- Turns with the steering motor of a small cart and moves two tie rods.
- Datum: the motor shaft's axis at the top end of the steel hub on it. The hub is 28 mm across and 22 mm long.
- Tie-rod balls: centres 64 mm ahead, 20 mm to each side and 20 mm below the datum. Each ball is 12 mm high with an 8 mm bore, and a 4 mm spacer lies on top.
- A fixed sensor hangs above; its screw heads are 4 mm above the datum. It reads a ring, 27 mm across at its foot, that stands on the hub's top.
- Swings 48 degrees each way.
- The motor's peak is 80 N m. Near full lock, a jammed wheel could raise the pull on one ball to 8.9 kN, almost in line with the arm.
- Under the cart, wet.
- 20 a year.

The ball stack fixes the upper plate's underside at 10 mm below the hub's top, so a flat 10 mm plate ends flush with the hub and clears the sensor. I laser-cut it from S355 and weld it round the hub from below, where the bead stays clear of the sensor's ring.

The jammed wheel is the hard case. The ball hangs 15 mm below the plate's middle, so 8.9 kN bends the plate with 133 N m. Next to the hub it is 49 mm wide: about 163 MPa in bending plus 18 in tension, roughly half of the steel's yield. In normal steering the stress is a small part of that.

The ball screws need more than this plate. The pull acts 10 mm below it and would bend an M8 screw held there alone with 89 N m; even one of class 12.9 yields at about 34. So a second 10 mm plate lies 4 mm below the balls, joined to the first by a welded web 10 mm thick and 40 mm wide between balls and hub. A second 4 mm spacer fills the gap under each ball. The lower plate's holes are reamed to 8 mm, because in a loose hole the screw would yield before it touched the side. M8 x 55 screws of class 12.9, cut to 40 mm, are held at both ends, with their plain shank at the ball's middle. The shank yields at about 55 N m and bends with 45 at most.

The lower plate takes half the pull, 25 mm below the first plate's underside, and so bends the web with 111 N m: about 167 MPa, again roughly half of the yield. The web stands 7 mm clear of the rod ends' 24 mm eyes. The lower plate stops 28 mm ahead of the shaft's axis, which leaves the screw in the shaft's end free from below.

The tie rod carries the same 8.9 kN to its outer ball, which also hangs 10 mm below a single plate, the knuckle's arm. I ask the knuckle's designer to hold that M8 screw at both ends too; alone, it yields at 3.4 kN at best.

The upper plate's outline is the taut line round a 22 mm radius at the hub and 12 mm at each ball. The ball screws enter from below, through the lower plate, into M8 threads cut in the upper one, and end flush with its top, so no nuts stand up toward the sensor. The hub is welded first, while the underside is open; then come the web and the lower plate, with a 20 mm block between the plates to keep the gap. Reaming, threads and coating follow the welding, and the spacers' seats stay bare, so that the balls slide in from ahead with their spacers.

The model, in CadQuery:

```python
"""Steering arm. The origin is on the motor shaft's axis at the upper plate's underside, 10 mm below the brief's datum; -x points ahead, z up."""

import math
import cadquery as cq

FRONT_PIVOT_Y = 20
PITMAN_LENGTH = 64
PITMAN_THICK = 10
PITMAN_SPREAD = FRONT_PIVOT_Y
STEERING_HUB_D = 28
BALL_ROOM = 20  # between the plates: the ball of 12 and a spacer of 4 on each side
WEB_AHEAD, WEB_THICK, WEB_WIDTH = 40, 10, 40
HUB_R, END_R = 22, 12


def polar(radius, angle, x=0, y=0):
    return x + radius * math.cos(math.radians(angle)), y + radius * math.sin(math.radians(angle))


PITMAN_TAPS = [(-PITMAN_LENGTH, y) for y in (-PITMAN_SPREAD, PITMAN_SPREAD)]

# The upper plate's outline is taut round the hub and the two front corners
side = math.degrees(
    math.atan2(PITMAN_SPREAD, -PITMAN_LENGTH)
    - math.acos((HUB_R - END_R) / math.hypot(PITMAN_LENGTH, PITMAN_SPREAD))
)  # direction of the slanting side's normal
middle = (side + 180) / 2
front = -PITMAN_LENGTH - END_R

upper = (
    cq.Workplane("XY")
    .moveTo(*polar(HUB_R, -side))
    .threePointArc((HUB_R, 0), polar(HUB_R, side))
    .lineTo(*polar(END_R, side, -PITMAN_LENGTH, PITMAN_SPREAD))
    .threePointArc(polar(END_R, middle, -PITMAN_LENGTH, PITMAN_SPREAD), (front, PITMAN_SPREAD))
    .lineTo(front, -PITMAN_SPREAD)
    .threePointArc(
        polar(END_R, -middle, -PITMAN_LENGTH, -PITMAN_SPREAD),
        polar(END_R, -side, -PITMAN_LENGTH, -PITMAN_SPREAD),
    )
    .close()
    .extrude(PITMAN_THICK)
    .faces(">Z")
    .workplane(origin=(0, 0, PITMAN_THICK))
    .hole(STEERING_HUB_D + 0.2)
)

web = cq.Workplane("XY", origin=(-WEB_AHEAD, 0, -BALL_ROOM / 2)).box(WEB_THICK, WEB_WIDTH, BALL_ROOM)

# The lower plate holds the ball screws' other ends
lower = (
    cq.Workplane("XY", origin=(-(WEB_AHEAD + PITMAN_LENGTH) / 2, 0, -BALL_ROOM - PITMAN_THICK))
    .rect(PITMAN_LENGTH - WEB_AHEAD + 2 * END_R, 2 * (PITMAN_SPREAD + END_R))
    .extrude(PITMAN_THICK)
    .edges("|Z")
    .fillet(END_R)
)

# M8 threads in the upper plate; reamed for the screws' plain shanks in the lower
result = (
    upper.union(web)
    .union(lower)
    .faces(">Z")
    .workplane(origin=(0, 0, PITMAN_THICK))
    .pushPoints(PITMAN_TAPS)
    .hole(8)
)
```
